Below the mouth of the robot's bay, a white strip must join the two white side shells. Take x from the drive axle toward the user, y from the centre line and z from the floor.

The shells end at y ±125 and vary a little, so leave 1.5 mm there. The dark skirt below ends at z 160.5. The dark bay liner's edge above starts at about z 225. The shells' skin, which the strip continues, lies at x 138 in the middle and bends back to about 132 at the ends.

Behind it stands an aluminium tab with its face at x 118, 4.76 mm thick, with 5.2 mm holes at y ±55, z 195. Nothing may show from outside. Crates will scrape it and staff will wipe it. 600 a year.

Hidden fixing means screws from behind, so the strip carries two bosses that reach back from its skin to the tab at x 118. Moulded ABS gives bosses and skin in one shot and matches the white shells beside it.

The wall is 3 mm and the strip runs from y −123.5 to 123.5, which leaves the 1.5 mm seams. Its lower edge is at z 162 and the upper at about 223 in the middle.

Each boss is 8.6 mm across with a 3.3 mm core for a 4.2 mm tapping screw. A 16 mm screw passes the 4.76 mm tab and bites 11 mm into the boss. In the tab's 5.2 mm holes the screws can shift by 0.5 mm each way, so the fitter lines up the seams before tightening.

Plain bosses would be likely to leave sink marks on the white face, where nothing may show. With its draft, a boss's wall is 3.0 mm thick at its foot, as thick as the skin, and the usual limit is 60% of the skin, or 1.8 mm. So the back of the skin has a groove 1 mm deep and 2 mm wide round each boss, and the core runs 1 mm into the skin. That leaves 2 mm of skin there, and the thickest spot under the boss's wall falls from 3.75 to 3.1 mm, about the skin's own 3 mm.

The model, in build123d:

```python
"""Bay rim."""

import math
from functools import cache
from build123d import *

WALL = 3  # shells and covers
SEAM = 1.5  # round the side shells, which are formed and vary more
TOP_Z, TOP_TILT = 991, 14  # the top plane, above the axle
HULL = [
    (100, 0, -361, 212, 198, 74, 117, 182, 132, 146, 139),
    (170, 0, -350, 211, 196, 74, 117, 182, 132, 146, 139),
    (240, 0, -337, 207, 194, 73, 115, 180, 130, 146, 138),
    (350, 0, -319, 200, 191, 69, 108, 175, 120, 149, 131),
    (480, 0, -306, 194, 188, 64, 98, 171, 105, 155, 121),
    (600, 2, -297, 190, 185, 59, 93, 168, 97, 156, 114),
    (720, 7, -292, 187, 183, 54, 88, 165, 92, 153, 109),
    (820, 12, -287, 185, 181, 48, 82, 162, 86, 150, 103),
    (890, TOP_TILT, -282, 184, 180, 39, 74, 160, 78, 148, 96),
    (926, TOP_TILT, -279, 183, 179, 26, 64, 159, 69, 146, 88),
    (946, TOP_TILT, -274, 180, 176, 12, 55, 157, 61, 143, 80),
    (963, TOP_TILT, -265, 171, 167, -4, 42, 152, 50, 137, 68),
    (980, TOP_TILT, -255, 161, 157, -20, 25, 144, 35, 128, 50),
    (988, TOP_TILT, -249, 155, 151, -31, 12, 138, 23, 122, 37),
    (TOP_Z, TOP_TILT, -244, 150, 146, -38, 4, 133, 15, 117, 28),
]
HULL_LEVELS = [*range(100, 860, 38), 858, 879, 896, 911, 924, 936, 947, 957, 966, 974, 980, 984.5, 987.9, 990, TOP_Z]
WHITE_TOP = [(-400, 1063), (34, 927), (57, 640), (70, 330), (92, 243), (180, 205)]  # side view of the white shell's upper edge
WHITE_TOP_R = [82, 2000, 500, 62]
WHITE_FOOT = [(-400, 112), (-335, 116), (-60, 185), (70, 172), (122, 162), (180, 162)]  # and of its lower edge
WHITE_FOOT_R = [200, 300, 300, 80]
SEAM_Y = 125  # the side shells end here, at the rim and the rear panel
BOSS_D = 8.6
PILOT_D = 3.3
RIM_BOSS = (55, 195)  # half spacing, z
BOSS_RELIEF = (13.2, 1)  # groove in the skin round a boss, against sink marks: outside diameter, taken at the boss's seat, and depth
DECK_FACE_X = 118


def block(x0, x1, y0, y1, z0, z1):
    return Solid.make_box(x1 - x0, y1 - y0, z1 - z0, Plane((x0, y0, z0)))


def peg(start, way, d, length, draft=0):
    """A round peg that narrows by its draft on the way."""
    plane = Plane(start, z_dir=way)
    if draft:
        return Solid.make_cone(d / 2, d / 2 - length * math.tan(math.radians(draft)), length, plane)
    return Solid.make_cylinder(d / 2, length, plane)


def screw_boss(seat, way, length, d=BOSS_D, pilot=PILOT_D):
    """A cored boss from its seat up to the wall that carries it."""
    return peg(seat, way, d, length, -0.6) - peg(seat, way, pilot, length, 0.5)


def side_prism(line, radii, closing, grow=0, half=300):
    """A side-view outline, drawn across the robot."""
    with BuildPart() as part:
        with BuildSketch(Plane.XZ):
            with BuildLine():
                FilletPolyline(*line, radius=radii) if radii else Polyline(*line)
                Polyline(line[-1], *closing, line[0])
            make_face()
            if grow:
                offset(amount=grow, kind=Kind.INTERSECTION)
        extrude(amount=half, both=True)
    return part.part


def row_at(rows, z):
    """The row at height z, on curves that pass through all rows without overshoot."""
    steps = [b[0] - a[0] for a, b in zip(rows, rows[1:])]
    rates = [[(v - u) / h for u, v in zip(a, b)] for a, b, h in zip(rows, rows[1:], steps)]
    slopes = [rates[0], *([2 * p * q / (p + q) if p * q > 0 else 0 for p, q in zip(a, b)] for a, b in zip(rates, rates[1:])), rates[-1]]
    k = max(0, min(sum(r[0] <= z for r in rows) - 1, len(steps) - 1))
    t, h = (z - rows[k][0]) / steps[k], steps[k]
    return [(1 + 2 * t) * (1 - t) ** 2 * a + t * (1 - t) ** 2 * h * p + t * t * (3 - 2 * t) * b + t * t * (t - 1) * h * q for a, b, p, q in zip(rows[k], rows[k + 1], slopes[k], slopes[k + 1])]


def plan(rows, z):
    """The control polygon of the plan outline at z."""
    z, tilt, rear, w, rear_w, shoulder, bevel_x, bevel_y, cheek_x, cheek_y, front = row_at(rows, z)
    half = [(rear, 0.3 * rear_w), (rear, 0.6 * rear_w), (rear + 16, 0.92 * rear_w), (rear + 85, rear_w + 2), (shoulder - 150, w), (shoulder - 35, w), (shoulder, w), (bevel_x, bevel_y), (cheek_x, cheek_y), (front - (front - cheek_x) / 5, 0.52 * cheek_y)]
    ring = [(rear, 0), *((x, -y) for x, y in half), (front, 0), *half[::-1]]
    return [Vector(x, y, z - x * math.tan(math.radians(tilt))) for x, y in ring]


def plan_outline(rows, z, wall):
    """The closed outline at z, one wall inside the skin."""
    ring, above, below = plan(rows, z), plan(rows, z + 0.1), plan(rows, z - 0.1)
    up = (ring[5] - ring[0]).cross(ring[-5] - ring[0]).normalized()
    points = []
    for k, p in enumerate(ring):
        a, b = (up.cross(v).normalized() for v in (p - ring[k - 1], ring[(k + 1) % len(ring)] - p))
        inward, rise = (a + b).normalized(), above[k] - below[k]
        points.append(p + inward * (wall * math.hypot(1, rise.dot(inward) / rise.dot(up)) / inward.dot(a) ** 0.7))
    return Wire([Edge.make_bspline(points[-1:] + points[:-1], range(len(points) + 1), 3, periodic=True)])


@cache
def hull(wall=0):
    """The body from the skirt up; with a wall, the room inside it."""
    return Solid.make_loft([plan_outline(HULL, z, wall) for z in HULL_LEVELS if z <= TOP_Z - wall])


@cache
def dark_zone(inset=0):
    """All that lies above the white shell and on the user's side of it, toward +x."""
    return side_prism(WHITE_TOP, WHITE_TOP_R, [(180, 1200), (-400, 1200)], -inset)


@cache
def skirt_zone(inset=0):
    return side_prism(WHITE_FOOT, WHITE_FOOT_R, [(180, 0), (-400, 0)], -inset)


def moulding(outer, room, keep):
    """A moulded shell: its outside, trimmed at the parting, less the room that the core forms."""
    with BuildPart() as shell:
        add(outer)
        add(keep, mode=Mode.INTERSECT)
        add(room, mode=Mode.SUBTRACT)
    return shell.part


def rim_bodies():
    with BuildPart() as outer:
        add(hull() & block(100, 200, SEAM - SEAM_Y, SEAM_Y - SEAM, 140, 260))
        add([dark_zone(), skirt_zone()], mode=Mode.SUBTRACT)
    with BuildPart() as room:
        add(hull(WALL) & block(100, 200, -150, 150, 130, 260))
        for s in (-1, 1):  # the skin is thinner round and inside the foot of each boss
            add(hull(WALL - BOSS_RELIEF[1]) & peg((DECK_FACE_X, s * RIM_BOSS[0], RIM_BOSS[1]), (1, 0, 0), BOSS_RELIEF[0], 25, 0.5))
        add([screw_boss((DECK_FACE_X, s * RIM_BOSS[0], RIM_BOSS[1]), (1, 0, 0), 25) for s in (-1, 1)], mode=Mode.SUBTRACT)
    return outer.part, room.part, block(110, 300, -300, 300, 0, 400)


result = moulding(*rim_bodies())
```
